The hub joins a decoy's turning head to its drive spindle and slips when the bill is knocked. Heights are from a plane 0.7 mm above the fixed neck ring, on the neck axis.

- Spindle: shoulder of 8.8 mm diameter at 6.5, then a 6.6 mm stub up to 17, where an 18 mm washer sits.
- A fixed 14 mm sleeve and the washer on it rise inside, up to 6.5.
- Spring: 13.8 mm outside, 1.3 mm wire, 8 mm long when fitted under the washer, 41 N.
- Head: foot at 1.2, 56 mm outside, bore 52.4 mm and 4 mm deep. Pockets at ±y, 18° wide, reach radius 26.4 and height 12.2. Screws of 2.2 mm enter at 7.9.
- Ring stops: 12° wide, radius 20.2 to 23.1, up to 2.1, centred 105° either side of the tail. Travel is 93° each way.
- Ring screws: four heads of 5.5 mm stand on the ring at radius 17, up to 1.7. The hub turns over them.

The head is lifted with 36 N and twisted by hand with 3 N·m. Rain must not reach the sleeve. 2,000 a year.

One ABS moulding does all of this without slides, because every feature draws along the neck axis. Only the two screw pilots, 1.7 mm, are drilled afterwards.

The underside is an umbrella over the sleeve, with 1 mm round it. A 2.5 mm roof sits on the spindle's shoulder and puts the spring's seat at 9, which gives its 8 mm length. The boss inside the spring is bored 6.8 mm to turn on the stub. It ends 0.4 mm below the washer, so a pull above 41 N brings it against solid metal.

The head stands on a 55.6 mm flange and centres on a 52.2 mm rim. Two ears 4.4 mm thick take its screws. Eight ribs, 8 mm high, carry the lift from the rim to the roof.

A 12° lug toward the tail meets the stops. At 3 N·m it takes 3,000 / 21.7 = 138 N on 2.9 × 2.1 mm, or 23 MPa, which ABS stands.

The part in FreeCAD (millimetres):

```python
"""Head hub. The head stands on its flange, and takes its two screws in the ears. The hub turns on the spindle's stub when the clutch slips; the spring stands round its boss."""

import math
import FreeCAD as App
import Part
from FreeCAD import Vector

NECK_R = 28
NECK_BORE = 52.4
EAR_SEAT_R = 26.4
NECK_SEAT = 142.8
DRAFT, LOW_DRAFT = 1, 0.6
TAN, LOW_TAN = math.tan(math.radians(DRAFT)), math.tan(math.radians(LOW_DRAFT))
PILOT = {2.2: 1.7, 2.9: 2.3, 3.5: 2.7}  # for thread-forming screws
LEAD_IN = 0.4
ROOT_R = 0.6
SQUEEZED = 1.3
NECK_FLANGE_T = 1.5
DECK_Z = NECK_SEAT + NECK_FLANGE_T
RING_T = 2.8
RING_Z = DECK_Z + SQUEEZED
SLEEVE_D = 14
SLEEVE_UP = 9.5
STOP_FROM = 20.2
STOP_ANGLE = 12
THRUST_T, STUB_D, STUB_LONG, STUB_PLAY = 0.5, 6.6, 10.5, 0.2
HUB_R, HUB_WALL, HUB_DECK, HUB_ROOF, HUB_EAR_WIDE, HUB_EAR_T = NECK_BORE / 2 - 0.1, 2, 2.7, 2.5, 7, 4.4
HUB_FLANGE_R, HUB_FLANGE_T, HEAD_GAP = NECK_R - 0.2, 1.1, 0.7
HUB_RIBS, HUB_RIB_T, HUB_RIB_HIGH = 8, 1.7, 8  # they carry the duck when it is lifted by the head
HUB_Z = RING_Z + RING_T + HEAD_GAP
HUB_THRUST = RING_Z + SLEEVE_UP + THRUST_T - HUB_Z
SPRING_D = 13.8
HUB_LIFT = 0.4  # pulled up harder than the spring presses, the hub rises this far to the washer
HEAD_SCREW_Z = 157
SIDES = (-1, 1)  # left, right


def turned(points):
    """A solid of revolution about Z from (radius, z) corners; a third number rounds the corner (not the last one)."""
    corners = [Vector(p[0], 0, p[1]) for p in points]
    edges = []
    last = corners[-1]
    for i, p in enumerate(points):
        corner = corners[i]
        if len(p) == 3:
            rounding = p[2]
            back = (corners[i - 1] - corner).normalize()
            ahead = (corners[i + 1] - corner).normalize()
            half = back.getAngle(ahead) / 2
            start = corner + back * (rounding / math.tan(half))
            end = corner + ahead * (rounding / math.tan(half))
            middle = corner + (back + ahead).normalize() * (rounding / math.sin(half) - rounding)
            edges.append(Part.LineSegment(last, start).toShape())
            edges.append(Part.Arc(start, middle, end).toShape())
            last = end
        else:
            edges.append(Part.LineSegment(last, corner).toShape())
            last = corner
    return Part.Face(Part.Wire(edges)).revolve(Vector(0, 0, 0), Vector(0, 0, 1), 360)


def prism(points, along):
    """A polygon extruded along a vector."""
    return Part.Face(Part.makePolygon(points + points[:1])).extrude(along)


def stop_block(r_out, angle, high):
    """A drafted piece of a ring on z = 0, astride +x."""
    inset, half, far = high * TAN, math.radians(angle / 2), r_out + 1
    ring = Part.makeCone(r_out, r_out - inset, high).cut(Part.makeCone(STOP_FROM, STOP_FROM + inset, high))
    sections = []
    for z, tip in ((0, 0), (high, inset / math.sin(half))):
        wide = (far - tip) * math.tan(half)
        sections.append(Part.makePolygon([Vector(tip, 0, z), Vector(far, -wide, z), Vector(far, wide, z), Vector(tip, 0, z)]))
    return ring.common(Part.makeLoft(sections, True, True))


def hub_underside():
    """The room under the hub: an umbrella over the sleeve."""
    rim, hat = HUB_R - HUB_WALL, SLEEVE_D / 2 + 1
    return turned([(0, 0), (rim, 0), (rim - HUB_DECK * TAN, HUB_DECK, ROOT_R), (hat, HUB_DECK, 3 * ROOT_R), (hat - (HUB_THRUST - HUB_DECK) * TAN, HUB_THRUST, ROOT_R), (0, HUB_THRUST)])


def hub_bore():
    r, long = (STUB_D + STUB_PLAY) / 2, STUB_LONG - HUB_LIFT
    return turned([(0, 0), (r + long * LOW_TAN + 0.2, 0), (r + long * LOW_TAN, 0.2), (r, long), (0, long)]).translated(Vector(0, 0, HUB_THRUST))


drilled = True

deck, hat, roof, top = HUB_DECK + HUB_WALL, SLEEVE_D / 2 + 1 + HUB_WALL, HUB_THRUST + HUB_ROOF, HUB_THRUST + STUB_LONG - HUB_LIFT
neck, nest, ear, ear_high = STUB_D / 2 + HUB_WALL, SPRING_D / 2 + 0.7, EAR_SEAT_R - 0.05, HEAD_SCREW_Z - HUB_Z + 3.5

ears = turned([(ear - HUB_EAR_T, HUB_DECK), (HUB_R - 1, HUB_DECK), (HUB_R - 1, 0), (ear, 0), (ear - ear_high * LOW_TAN, ear_high), (ear - HUB_EAR_T + ear_high * TAN, ear_high)])
low, high = HUB_EAR_WIDE / 2, HUB_EAR_WIDE / 2 - ear_high * TAN
ears = ears.common(prism([Vector(x, -ear - 1, z) for x, z in ((-low, 0), (low, 0), (high, ear_high), (-high, ear_high))], Vector(0, 2 * ear + 2, 0)))

gusset = prism([Vector(x, -HUB_RIB_T, z) for x, z in ((nest, deck - 0.5), (HUB_R - 1.4, deck - 0.5), (HUB_R - 1.6, deck + 1.5), (hat, deck + HUB_RIB_HIGH), (nest + 0.2, deck + HUB_RIB_HIGH))],
               Vector(0, 2 * HUB_RIB_T, 0))
low, high = HUB_RIB_T / 2, HUB_RIB_T / 2 - (HUB_RIB_HIGH + 0.5) * TAN
gusset = gusset.common(prism([Vector(0, y, z) for y, z in ((-low, deck - 0.5), (low, deck - 0.5), (high, deck + HUB_RIB_HIGH), (-high, deck + HUB_RIB_HIGH))], Vector(HUB_R, 0, 0)))

hub = turned([(0, 0), (HUB_FLANGE_R, 0), (HUB_FLANGE_R - HUB_FLANGE_T * TAN, HUB_FLANGE_T), (HUB_R, HUB_FLANGE_T), (HUB_R - 2 * TAN, deck - 1.4), (HUB_R - 1, deck), (hat, deck, ROOT_R), (hat - 0.1, roof, 2 * ROOT_R),
              (neck, roof, LEAD_IN), (neck - (top - roof) * TAN, top), (0, top)])
hub = hub.multiFuse([gusset.rotated(Vector(0, 0, 0), Vector(0, 0, 1), (i + 0.5) * 360 / HUB_RIBS) for i in range(HUB_RIBS)]).removeSplitter()
hub = hub.cut(hub_underside())
hub = hub.fuse(ears).removeSplitter()
hub = hub.cut(hub_bore())
# the lug that meets the ring's stops
lug = stop_block(HUB_R - 1, STOP_ANGLE, HUB_DECK + 1).rotated(Vector(0, 0, 0), Vector(1, 0, 0), 180)
hub = hub.fuse(lug.translated(Vector(0, 0, HUB_DECK + 1))).removeSplitter()
if drilled:
    for s in SIDES:
        hub = hub.cut(Part.makeCylinder(PILOT[2.2] / 2, 8, Vector(0, s * NECK_R, HEAD_SCREW_Z - HUB_Z), Vector(0, -s, 0)))

result = hub
Part.show(result)
```
